- Moving half of a lift-off hinge for a steel inner door of about 7 kg.
- Datum: the hinge pin's axis. The pin is 4.0 mm across and drops in from above.
- The pin is held by two ears with 66.2 mm between them. The fork's web lies 8.0 mm behind the axis.
- The door's front face lies 2.1 mm in front of the axis, and its edge 8 mm to the side.
- Two hinges, 522 mm apart; the door's centre is 275 mm from the axis. It swings 155 degrees.
- Worst load on one hinge: the whole 69 N downward, and 69 x 275/522 = 36 N pulling sideways.
- 180 °C at times, humid, no grease.
- 2,000 a year.

A strip curled round the pin makes the knuckle and the plate in one piece, so nothing has to be bored or joined there. I cut it by laser from 1.9 mm 304 and curl its edge through three quarters of a turn. The bore is 4.2 mm, loose enough to turn dry.

The plate is tangent to the curl, so its rear face lies 2.1 mm in front of the axis, flat on the door. It reaches 26 mm from the axis and overlaps the door by 18 mm, which gives room for welds. It has no holes.

At 65.5 mm long it fills the fork with 0.7 mm of play, so the door hardly shifts up or down. The 36 N pull tends to open the curl: 36 x 3.05 / 39 mm³ is about 3 MPa, far below yield.

CAD program (CadQuery, mm):

```python
"""Door leaf. z = 0 is the plate's rear face and +z points to the door's front; the pin's axis runs along y at x = 0, z = -2.1."""

import cadquery as cq

THICK = 1.9
FORK_H = 70
KNUCKLE = 2.1
INNER_REACH = 19
reach = INNER_REACH
outer = KNUCKLE + THICK

result = (
    cq.Workplane("XZ")
    .moveTo(0, 0)
    .lineTo(reach + 7, 0)
    .lineTo(reach + 7, THICK)
    .lineTo(0, THICK)
    # three-quarter knuckle, open towards the leaf
    .threePointArc((-outer, -KNUCKLE), (outer, -KNUCKLE))
    .lineTo(KNUCKLE, -KNUCKLE)
    .threePointArc((-KNUCKLE, -KNUCKLE), (0, 0))
    .close()
    .extrude(FORK_H / 2 - THICK - 0.35, both=True)
)
```
